Under this cover a test rover carries its changing instruments. Coordinates run from the middle of the rover's body, x forward and y left, in mm.

- It lies flush in a rebate 1.5 deep, bounded by x = 390 and y = ±290. The next cover ends at x = 111.75.
- M3 threads in frame and corners: (384, ±284), (370, ±284), (384, ±270), (242, ±284), (120, ±284), (384, 0), (384, ±128).
- M3 threads in a bulkhead: x = 120, y = 0, ±128, ±260. Its flange lies under the seam to the next cover as far as y = ±275; the frame's flange begins at ±279. Eight unused M3 threads go through the bulkhead's flange right under the seam: x = 112, y = ±86, ±104, ±251, ±269.
- Two camera markers with M3 threads in their feet stand at (370, ±268), screwed from below.
- Instrument cables rise at x = 243, y = 0 and ±205. Unused openings take blind grommets for 24 mm holes.
- It comes off often, and keeps out sand.
- 2 a year.

The rebate is 1.5 mm deep, so a flat 1.5 mm sheet of 5052-H32 sits flush without a fold. At two a year it is laser-cut, its edges are broken for the hand, and it is anodised.

It measures 277.5 × 579.5 mm. That leaves 0.25 mm to the frame on three sides and 0.5 mm to the next cover, so it drops in without rubbing. The corners have a radius of 2 mm.

Eighteen holes of 3.4 mm serve the M3 screws. The row at x = 120 holds the rear edge down on the bulkhead, where the sheet would otherwise span the whole body and let sand in. Between bulkhead and frame the seam has no flange under it, though: at each end a slot of 4 × 0.5 mm would let sand in. So would the eight unused threads under the seam, each open over 3 × 0.5 mm. Aluminium tape, 10 mm wide and 0.1 mm thick, therefore closes the seam from below. It is stuck on the flanges of bulkhead and frame before the covers go on, from x = 107 to 117 and from y = -289 to 289, and clears the threads at x = 120 by 1.5 mm. Both covers' edges rest on it, at most 0.1 mm proud. Tape over the seam would have to be renewed whenever the cover has been off; this stays in place. Two more 3.4 mm holes take the markers' screws. Three round 24 mm holes let cables out, and a bought plug shuts each one that isn't in use. A bare hole in use would let sand in: round a cable of 8 mm, for one, 8 mm would stay open on every side. So each cable gets a bought split rubber grommet for a 24 mm hole, with a bore no larger than the cable, so that it closes round it.

The part in FreeCAD (millimetres):

```python
"""Front lid."""

import FreeCAD as App
import Part
from FreeCAD import Vector

CLEAR = {3: 3.4, 4: 4.5, 5: 5.5, 6: 6.6, 8: 9}
BODY_L, BODY_W = 800, 600
SKIN_T, SKIN_GAP, SKIN_R = 1.5, 0.25, 2
RAIL_BEAD = 10
SCREW_LINE, JOINT_SCREW, RAIL_SCREW = 16, 30, 42  # from the body's edges
LONG_SCREWS = (-242, -120, 0, 120, 242)
CROSS_SCREWS = (-128, 0, 128)
SKIN_L, SKIN_W = (size - 2 * (RAIL_BEAD + SKIN_GAP) for size in (BODY_L, BODY_W))
FRONT_SEAM, HATCH_SEAM = 112, -165
BULKHEAD_X = (134, -132)  # front faces of the webs
FLANGE_NEAR = 14
FLANGE_FAR = 30
LID_SCREWS = (-260, *CROSS_SCREWS, 260)
SEAM_SCREW = BULKHEAD_X[0] - FLANGE_FAR  # the middle lid's front row
PLUGS = [(243, y) for y in (-205, 0, 205)]
PLUG_HOLE = 24  # takes a blind grommet, or a split one that closes round a cable
MARKERS = [(370, -268), (370, 268), (10, -268), (10, 268), (10, 0), (-80, 125)]


def panel(length, width, holes, thickness=SKIN_T, middle=0):
    """A flat panel with round holes: {diameter: points}."""
    plate = Part.makeBox(length, width, thickness, Vector(middle - length / 2, -width / 2, 0))
    corners = [e for e in plate.Edges if e.BoundBox.ZLength > thickness / 2]
    plate = plate.makeFillet(SKIN_R, corners)
    return plate.cut([Part.makeCylinder(d / 2, thickness, Vector(x, y, 0))
                      for d, points in holes.items() for x, y in points])


def frame_screws(length, width, along, across, extra=True):
    """Screws round one face of the body, from its middle."""
    x, y = length / 2 - SCREW_LINE, width / 2 - SCREW_LINE
    corner = [(x, y), (length / 2 - JOINT_SCREW, y), (x, width / 2 - JOINT_SCREW)] + [(length / 2 - RAIL_SCREW, y)] * extra
    return ([(a * u, b * v) for u, v in corner for a in (-1, 1) for b in (-1, 1)]
            + [(u, b * y) for u in along for b in (-1, 1)] + [(a * x, v) for v in across for a in (-1, 1)])


DECK_SCREWS = frame_screws(BODY_L, BODY_W, LONG_SCREWS, CROSS_SCREWS, extra=False)
TOP_SCREWS = ([p for p in DECK_SCREWS if p[0] > HATCH_SEAM] + [(SEAM_SCREW, side * (BODY_W / 2 - SCREW_LINE)) for side in (-1, 1)]
              + [(BULKHEAD_X[0] - row, y) for row in (FLANGE_NEAR, FLANGE_FAR) for y in LID_SCREWS] + [(BULKHEAD_X[1] - FLANGE_NEAR, y) for y in CROSS_SCREWS])
rear = FRONT_SEAM + SKIN_GAP  # tape on the flanges closes this seam from below
front = SKIN_L / 2
holes = {CLEAR[3]: TOP_SCREWS + MARKERS, PLUG_HOLE: PLUGS}

result = panel(front - rear, SKIN_W, {d: [p for p in points if rear < p[0] < front] for d, points in holes.items()}, middle=(front + rear) / 2)
Part.show(result)
```
